- Drives two gears from the motor of a small flying toy, at 20,400 rpm in hover.
- Heights are from the motor's front face.
- Motor shaft: 1 mm steel, 4 mm long. A floor with a 3.4 mm hole covers the first 1 mm.
- Main gear: acetal, 56 teeth, module 0.3, 20°, profile shift -0.5, centres 9.6 mm, from 1.3 to 2.7 mm. It must turn at one seventh of the motor's speed.
- Idler: acetal, 13 teeth, no shift, centres 3.3 mm, from 3.5 to 6.9 mm.
- Centres may be 0.08 mm out.
- Tooth force: 1.2 N at a stall.
- A second gear of the main gear's size, on the same axis but turning the other way, starts at 5.4 mm and must not be touched.
- Quantity: 500,000 a year.

Seven to one against 56 teeth means 8 teeth. With so few, the teeth are thin at the root, so the profile is shifted outward by 0.2 to thicken them, with a tip radius of 1.58 mm and a root radius of 0.88 mm. That leaves 0.4 mm of wall round the bore. The 3.16 mm tip circle also passes the hole in the floor.

One long pinion meets both gears. It runs from 1.1 to 5.0 mm, 0.4 mm short of the second gear, covers the main gear's whole face and shares 1.5 mm with the idler. It is moulded in nylon, because both mates are acetal and like plastics wear each other.

The bore is 0.05 mm under the shaft, for a press fit without a key. It is blind and 2.9 mm deep, taking the shaft up to its end. The closed end above gives the gate a place in the middle, away from the teeth, and fills them evenly.

CAD program (CadQuery, mm):

```python
"""Pinion. Long enough to drive the lower gear and, above it, the idler.

Z = 0 is its open lower end, 1.1 above the motor's front face. PINION_Z and FLOOR_Z, which is that face, are heights from the centre of the toy's ball.
"""

from math import acos, cos, degrees, pi, radians, sin, tan
import cadquery as cq

LEAD_IN = 0.3
PINION_PRESS = 0.05
MODULE, PRESSURE_ANGLE = 0.3, 20
PINION_TEETH, PINION_SHIFT, PINION_TIP_R, PINION_ROOT_R = 8, 0.2, 1.58, 0.88
PINION_Z, PINION_L = 8.1, 3.9
FLOOR_Z = 7
MOTOR_SHAFT_D = 1
MOTOR_SHAFT_L = 4


def polar(r, angle):
    return r * cos(radians(angle)), r * sin(radians(angle))


def led_in_hole(d, depth, lead_in=LEAD_IN):
    """A hole from the origin along -Z, with a mouth of 30 degrees."""
    return (
        cq.Workplane("XZ")
        .polyline([(0, 0), (0, -depth), (d / 2, -depth), (d / 2, -lead_in), (d / 2 + lead_in * tan(radians(30)), 0)])
        .close()
        .revolve(360, (0, 0), (0, 1))
    )


def gear_outline(teeth, shift, tip_r, root_r):
    """Involute teeth, the first on +X. The backlash, 0.06 to 0.08, is in the centres."""
    angle = radians(PRESSURE_ANGLE)
    pitch_r = MODULE * teeth / 2
    base_r = pitch_r * cos(angle)
    thickness = MODULE * (pi / 2 + 2 * shift * tan(angle))

    def half_tooth(r):
        roll = acos(min(base_r / r, 1))
        return degrees(thickness / (2 * pitch_r) + tan(angle) - angle - tan(roll) + roll)

    start, middle, tip = [base_r + (tip_r - base_r) * share for share in (0, 0.45, 1)]
    pitch = 360 / teeth
    outline = cq.Workplane("XY").moveTo(*polar(root_r, -half_tooth(start)))
    for k in range(teeth):
        a = k * pitch
        outline = (
            outline.lineTo(*polar(start, a - half_tooth(start)))
            .threePointArc(polar(middle, a - half_tooth(middle)), polar(tip, a - half_tooth(tip)))
            .threePointArc(polar(tip, a), polar(tip, a + half_tooth(tip)))
            .threePointArc(polar(middle, a + half_tooth(middle)), polar(start, a + half_tooth(start)))
            .lineTo(*polar(root_r, a + half_tooth(start)))
            .threePointArc(polar(root_r, a + pitch / 2), polar(root_r, a + pitch - half_tooth(start)))
        )
    return outline.close()


pinion = gear_outline(PINION_TEETH, PINION_SHIFT, PINION_TIP_R, PINION_ROOT_R).extrude(PINION_L)
shaft_hole = led_in_hole(MOTOR_SHAFT_D - PINION_PRESS, FLOOR_Z + MOTOR_SHAFT_L - PINION_Z)
pinion = pinion.cut(shaft_hole.rotate((0, 0, 0), (1, 0, 0), 180))

result = pinion
```
